Two small steel gears of a microscope's fine focus turn one above the other on a fixed pin, which is the part wanted here. It stands in an aluminium carrier, in a reamed through hole of 3.00 mm.

Take the carrier's outer face as zero. The carrier is 8.5 mm thick at the hole, and a brake disc rubs 9 mm below zero; the pin must never touch it. The gears have 3.00 mm bores and fill the height from 0 to 15 mm. A turning dial passes at 15.5 mm.

When a user forces the coarse knob with 1 N m, the gears' teeth push sideways with 91 N at 1.5 mm height, 25 N at 7.75 mm, 7 N at 10.75 mm and 2 N at 13.75 mm. The gears must run freely but without wobble, in light grease, for the life of the instrument. Make 4,000 a year.

One straight rod with two ground diameters gives both fits. The lower 8 mm goes into the carrier; above a short lead it is 3.02 mm across and presses in with 0.02 mm of interference. The upper 15 mm is 2.96 mm, which gives the gears 0.04 mm of play.

A sharp lower end, 0.02 mm wider than its hole, would shave the soft aluminium on the way in and loosen the fit. So that end has a lead 0.5 mm long that tapers to 2.9 mm, 0.1 mm narrower than the hole; 7.5 mm is left to grip.

The pin is 23 mm long. Its lower end stays 0.5 mm inside the carrier, so it can't reach the brake disc. Its upper end is level with the gears, 0.5 mm below the dial.

If all four tooth forces pulled the same way, the bending moment at the carrier face would be 91 x 1.5 + 25 x 7.75 + 7 x 10.75 + 2 x 13.75 = 433 N mm. On a 2.96 mm section (2.55 mm³) that is 170 MPa, which is modest for hardened steel.

Steel gears turn on it for years, so wear decides the material: stainless 420, cut from rod, hardened to 50 HRC and ground.

The part in OpenSCAD (millimetres):

```openscad
// Gear pin. The carrier's outer face, the brief's zero, is at z = 45 (HUB_OUT) here; +Z points to the dial.

$fn = 96;

PLAY = 0.04;
GEAR_STEP = 3;
HUB_IN = 36;
HUB_OUT = 45;
GEARS_AT = 48;
SUN_AT = GEARS_AT + 3 * GEAR_STEP;
PIN_LOW = HUB_IN + 1;
LEAD_D = 2.9;  // the lower end enters the 3.00 mm hole freely
LEAD_LENGTH = 0.5;
GEAR_PIN = [[3.02, PIN_LOW + LEAD_LENGTH, HUB_OUT], [3 - PLAY, HUB_OUT, SUN_AT + GEAR_STEP]];

// The pin's outline, turned about its axis: the lead's narrow end, then the steps, each [diameter, start, end].
rotate_extrude()
    polygon([
        [0, PIN_LOW],
        [LEAD_D / 2, PIN_LOW],
        for (step = GEAR_PIN) each [[step[0] / 2, step[1]], [step[0] / 2, step[2]]],
        [0, GEAR_PIN[len(GEAR_PIN) - 1][2]]
    ]);
```
